- Job: the frame of an 11 g robot that stands on water and leaps with two spring-driven legs; 5 a year.
- Datum: deck plane, midway between the leg pivots, 18.5 mm above the water, rising 20° forward. Sizes in mm.
- Legs: 2 mm pivot rods normal to the deck at x = ±14.5. The hubs, 4.6 wide, turn on faces 2.8 below the plane. Each leg stops 50° behind the beam line, swings to 40° ahead and needs 15° more free. A stop may take 45 N. On each leg a 15 mm crown gear turns 0.2 above the plane.
- Gearbox: two 1 mm walls, 7.2 apart inside, from y = -12 to 16.5, with 3 mm tabs at y = -9. Its 18.7 mm wheel dips 4.9 below the plane at y = 0.
- Motor: 6 mm can at y = 18.8, its end 1.6 above the plane.
- Springs: two 1.5 × 2.8 spigots, from below, at x = ±2.5, y = -36.6, z = -1.5; 8.4 N each.
- Pads: tops 1.6 above the water; one ahead, two at x = ±12.5 to ±42.5, from 26.5 to 86.5 behind.

The frame has to tie sloping pivots, a level set of pads and a distant spring anchor together at very low mass. Printing in PA12 powder makes that one piece without supports.

The deck is only 1 mm thick. Ribs 4 mm wide, and 3.5 mm deep with the deck, run from the pivot cups to the wheel's slot, and narrower ones on round its rear half to a keel, which carries the springs' pull under the tail. The slot is 18 × 5 mm, and the wheel is 16.4 mm long where it passes the deck.

Each pivot sits 5.5 mm deep in a seat reamed to 2.03 mm, with a 1.6 mm vent below for air and glue. A horn on each cup, 7.3 mm in radius, forms the stop. Gearbox seats, thrust faces, stops and pivot seats are cut in one set-up, because together they place the legs against the gears.

The boss for the spring pins leans with them, so its wall stays 1.5 mm at every depth. Soles on the crossbar's ends extend forward for a larger glue face on the pads.

CAD program (CadQuery, mm):

```python
"""Base.

x is to the robot's right, y level and forward, and the water lies at z = 0. The brief's datum is the plane DECK, 18.5 above.
"""

from math import cos, radians, sin
import cadquery as cq

FOAM = 1.6
TILT, DECK_Z, DECK_T = 20, 18.5, 1
NOSE_Y, NOSE_HALF, DECK_HALF, DECK_END = 16.5, 7.6, 18.5, -22.5
BLOCK_L, BLOCK_H = 10.5, 2.2
POST_Y, POST_W = 10, 2.2
FOOT_W, FOOT_L, FOOT_T = 16, 5, 0.8
TAIL_W, TAIL_H = 3, 3.2
TAIL_ROOT_Y, TAIL_ROOT_Z, TAIL_END_Y, TAIL_END_Z = -13, 14.6, -37, 9
KEEL_W, KEEL_H, KEEL_Y, KEEL_Z = 1.4, 2.2, -9, 12.2  # carries the springs' pull under the tail
BAR_L, BAR_MID, BAR_END, BAR_TOP, BAR_T = 35, 4.2, 2.6, 6.4, 1.4
BAR_FOOT, BAR_HAUNCH = 5, 4.5  # the crossbar deepens at its pins, and its ends turn down to the pads
SOLE_L = 5.5  # the feet's soles stand ahead of the bar, for a glue face that takes the strike
TAIL_PIN_X, TAIL_BOSS = 2.5, 4.6  # the boss leans with the pins, and leaves 1.5 of wall round them at every depth
CUP_D, CUP_FLOOR, PIVOT_DEEP, PIVOT_FLOOR = 8.6, 1.6, 5.5, 0.8  # cups under the crown gears hold the pivots
PIVOT_SEAT, PIVOT_VENT = 2.03, 1.6  # reamed to a shoulder; air and glue leave downward
HORN_R, HORN_FROM = 7.3, -115  # a horn on each cup, under the crown's rim, is the leg's stop; 45 N if it is fired in air
RIB_W, RIB_H, RIB_END = 4, 3.5, -11  # from each cup to the output wheel's slot, and round that to the keel
SLOT_W, SLOT_L = 5, 18  # slot for the output wheel
LEDGE_CUT = 1  # the ledge that the motor stands on ends so far behind its leads
PIVOT_X = 14.5
REST = -50
SWING = 90
OVERRUN = 15  # free swing past the release: more than a crown pitch, so that a leg caught one tooth ahead doesn't jam
SOCKET = 3
HUB_D = 4.6
CROWN_LIFT = 0.2
CROWN_RIM = 1.6
SPIGOT_D, SPIGOT_L = 1.5, 2.8
WALL_IN = 3.6
WALL = 1
TAB_Y, TAB_L = -9, 3
PLAY, END_PLAY, CLEAR, LEAD_IN = 0.05, 0.15, 0.3, 0.15
MOTOR_D = 6
MOTOR_L = 12
WORM_D = 4
WORM_L = 4.2
WORM_GAP = 0.7
WORM_EASE = 0.05  # added to the worm's centre distance, for 0.08 of backlash
MESHES = [(0.3, 1, 16), (0.3, 12, 24), (0.3, 9, 27), (0.4, 10, 30), (0.5, 10, 36), (0.5, 10, 36)]
RISE_5, RISE_4 = 135, 63.5  # directions on the wall from shaft 6 to 5, and from 5 to 4
INSIDE = WALL_IN - END_PLAY
PINION_D = 5
PINION_ROOM = 0.15
DECK = cq.Plane(origin=(0, 0, DECK_Z), xDir=(1, 0, 0), normal=(0, -sin(radians(TILT)), cos(radians(TILT))))
BAR = cq.Plane(origin=(0, TAIL_END_Y, BAR_TOP), xDir=DECK.xDir, normal=DECK.zDir)
UP = DECK.zDir
ACROSS = cq.Vector(1, 0, 0)


def polar(r, angle):
    return cq.Vector(r * cos(radians(angle)), r * sin(radians(angle)))


WALL_OUT = WALL_IN + WALL
SOCKET_Z = CROWN_LIFT - SOCKET
PIVOT_Z = SOCKET_Z - PIVOT_DEEP
PIVOTS = [(-PIVOT_X, 0), (PIVOT_X, 0)]
OUTPUT_Z = CROWN_LIFT + CROWN_RIM + PINION_ROOM + PINION_D / 2
WAYS = [None, -TILT, -TILT, -TILT, RISE_4, RISE_5]  # from each shaft to the one that drives it
AXLES = [cq.Vector(0, OUTPUT_Z)]  # (y, z) on the deck of shafts 1 to 6
for (module, driving, driven), way in zip(MESHES[:0:-1], WAYS[:0:-1]):
    AXLES = [AXLES[0] + polar(module * (driving + driven) / 2, way)] + AXLES
WORM_M, WORM_WHEEL = MESHES[0][0], MESHES[0][2]
MOTOR_Y = AXLES[0].x + WORM_M * (WORM_WHEEL / 2 - 1) + WORM_D / 2 + WORM_EASE
MOTOR_Z = AXLES[0].y - WORM_GAP - WORM_L / 2


def sector(r, start, end, depth):
    """A wedge round the right pivot, from the deck's plane."""
    first = polar(r, start)
    return (
        cq.Workplane(DECK)
        .center(PIVOT_X, 0)
        .moveTo(0, 0)
        .lineTo(first.x, first.y)
        .threePointArc(polar(r, (start + end) / 2), polar(r, end))
        .close()
        .extrude(depth)
    )


along_deck = cq.selectors.ParallelDirSelector(DECK.yDir)
topmost = cq.selectors.DirectionMinMaxSelector(UP)

span = BAR_L / 2 - BAR_FOOT
arch = (
    cq.Workplane(cq.Plane(origin=BAR.origin, xDir=ACROSS, normal=DECK.yDir * -1))
    .polyline([(-span, -2 * BAR_TOP), (span, -2 * BAR_TOP), (span, -BAR_T), (BAR_HAUNCH, -SPIGOT_L), (-BAR_HAUNCH, -SPIGOT_L), (-span, -BAR_T)])
    .close()
    .extrude(2 * BAR_MID, both=True)
    .edges(along_deck)
    .edges(topmost)
    .fillet(1)
)
soles = (
    cq.Workplane("XY", origin=(0, TAIL_END_Y + SOLE_L / 2, FOAM))
    .rarray(BAR_L - BAR_FOOT, 1, 2, 1)
    .rect(BAR_FOOT, SOLE_L)
    .extrude(FOOT_T)
)
crossbar = (
    cq.Workplane("XY", origin=(0, TAIL_END_Y, FOAM))
    .polyline([(-BAR_L / 2, 0), (BAR_L / 2, 0), (BAR_L / 2, BAR_END), (TAIL_W / 2, BAR_MID), (-TAIL_W / 2, BAR_MID), (-BAR_L / 2, BAR_END)])
    .close()
    .extrude(2 * BAR_TOP)
    .cut(cq.Workplane(BAR).rect(2 * BAR_L, 2 * BAR_L).extrude(2 * BAR_TOP))
    .cut(arch)
    .union(soles)
)

# Foot and posts that carry the deck over the front pad
base = (
    cq.Workplane("XY", origin=(0, POST_Y, FOAM))
    .rect(FOOT_W, FOOT_L)
    .extrude(FOOT_T)
    .edges("|Z")
    .fillet(1)
)
posts = (
    cq.Workplane("XY", origin=(0, POST_Y, FOAM))
    .rarray(WALL_OUT + NOSE_HALF, 1, 2, 1)
    .rect(POST_W, POST_W)
    .extrude(2 * DECK_Z)
    .edges("|Z")
    .fillet(0.4)
    .cut(cq.Workplane(DECK).rect(4 * DECK_Z, 4 * DECK_Z).extrude(2 * DECK_Z))
)
base = base.union(posts)

# Deck, with the two blocks that locate the carrier
deck = (
    cq.Workplane(DECK)
    .polyline([(TAIL_W / 2, DECK_END), (DECK_HALF, 0), (NOSE_HALF, NOSE_Y), (-NOSE_HALF, NOSE_Y), (-DECK_HALF, 0), (-TAIL_W / 2, DECK_END)])
    .close()
    .extrude(-DECK_T)
)
block_in = WALL_OUT + END_PLAY
block_x, block_y = (NOSE_HALF + block_in) / 2, NOSE_Y - BLOCK_L / 2
blocks = (
    cq.Workplane(DECK)
    .pushPoints([(-block_x, block_y), (block_x, block_y)])
    .rect(NOSE_HALF - block_in, BLOCK_L)
    .extrude(BLOCK_H)
    .edges(along_deck)
    .edges(topmost)
    .filter(lambda e: abs(e.Center().x) < NOSE_HALF - 1)
    .chamfer(CLEAR)
)
base = base.union(deck).union(blocks)

# Tail beam and crossbar
tail = (
    cq.Workplane("YZ")
    .polyline([(TAIL_ROOT_Y, TAIL_ROOT_Z), (TAIL_END_Y, TAIL_END_Z), (TAIL_END_Y, TAIL_END_Z - TAIL_H), (TAIL_ROOT_Y, TAIL_ROOT_Z - TAIL_H)])
    .close()
    .extrude(TAIL_W / 2, both=True)
)
keel = (
    cq.Workplane("YZ")
    .polyline([(KEEL_Y, TAIL_ROOT_Z), (TAIL_END_Y, TAIL_END_Z - TAIL_H), (TAIL_END_Y, TAIL_END_Z - TAIL_H - KEEL_H), (KEEL_Y, KEEL_Z)])
    .close()
    .extrude(KEEL_W / 2, both=True)
)
boss = cq.Workplane(BAR).moveTo(0, TAIL_BOSS / 2).slot2D(2 * TAIL_PIN_X + TAIL_BOSS, TAIL_BOSS).extrude(-SPIGOT_L)
base = (
    base.union(tail)
    .union(keel)
    .union(crossbar)
    .union(boss)
    .copyWorkplane(cq.Workplane(BAR))
    .pushPoints([(-TAIL_PIN_X, TAIL_BOSS / 2), (TAIL_PIN_X, TAIL_BOSS / 2)])
    .hole(SPIGOT_D + PLAY, SPIGOT_L)
)

# Pivot cups with their bosses, horns and ribs
for d, depth in ((CUP_D, SOCKET_Z - CUP_FLOOR), (HUB_D, PIVOT_Z - PIVOT_FLOOR)):
    base = base.union(cq.Workplane(DECK).pushPoints(PIVOTS).circle(d / 2).extrude(depth))
horns = sector(HORN_R, HORN_FROM, REST, SOCKET_Z - CLEAR).mirror("YZ", union=True)
ribs = (
    cq.Workplane(DECK)
    .rect(2 * PIVOT_X, RIB_W)
    .extrude(-RIB_H)
    .union(cq.Workplane(DECK).moveTo(0, RIB_END / 2).rect(2 * INSIDE, -RIB_END).extrude(-RIB_H))
)
base = base.union(horns).union(ribs)

# A window for each leg socket; its rear flank is the leg's stop, its front one stays clear past the release
window = sector(CUP_D, REST, REST + SWING + OVERRUN, SOCKET_Z - CLEAR).union(
    cq.Workplane(DECK).moveTo(PIVOT_X, 0).circle(HUB_D / 2 + CLEAR).extrude(SOCKET_Z - CLEAR)
)
for angle in (REST, REST + SWING + OVERRUN):
    window = window.union(
        cq.Workplane(DECK)
        .transformed(rotate=(0, 0, angle), offset=(PIVOT_X, 0, 0))
        .moveTo(CUP_D / 2, 0)
        .rect(CUP_D, HUB_D)
        .extrude(SOCKET_Z - CLEAR)
    )
base = base.cut(window).cut(window.mirror("YZ"))

# Thrust faces that the legs turn on, and the pivots' seats
seat = cq.Workplane(DECK).workplane(offset=SOCKET_Z)
base = (
    base.union(seat.pushPoints(PIVOTS).circle(HUB_D / 2 - CLEAR).extrude(-CLEAR))
    .copyWorkplane(seat)
    .pushPoints(PIVOTS)
    .cskHole(PIVOT_SEAT, PIVOT_SEAT + 2 * LEAD_IN, 90, PIVOT_DEEP)
    .pushPoints(PIVOTS)
    .hole(PIVOT_VENT, PIVOT_DEEP + PIVOT_FLOOR)
)

# Ledge that the motor stands on, slot for the output wheel, slots for the carrier's tabs
ledge_end = MOTOR_Y - LEDGE_CUT
ledge = cq.Workplane(DECK).moveTo(0, ledge_end - MOTOR_D / 2).rect(MOTOR_D, MOTOR_D).extrude(-DECK_T)
step = (
    cq.Workplane(DECK)
    .moveTo(0, MOTOR_Y)
    .circle(MOTOR_D / 2 - END_PLAY)
    .extrude(MOTOR_Z - MOTOR_L)
    .cut(cq.Workplane(DECK).moveTo(0, ledge_end + MOTOR_D / 2).rect(MOTOR_D, MOTOR_D).extrude(MOTOR_Z - MOTOR_L))
)
slot = (
    cq.Workplane(DECK)
    .rect(SLOT_W, SLOT_L)
    .extrude(-RIB_H)
    .edges(cq.selectors.ParallelDirSelector(UP))
    .fillet(0.5)
)
tab_x = (WALL_IN + WALL_OUT) / 2
tabs = (
    cq.Workplane(DECK)
    .pushPoints([(-tab_x, TAB_Y), (tab_x, TAB_Y)])
    .rect(WALL + 2 * END_PLAY, TAB_L + 2 * END_PLAY)
    .extrude(-DECK_T)
)
base = base.union(ledge).union(step).cut(slot).cut(tabs)

result = base
```
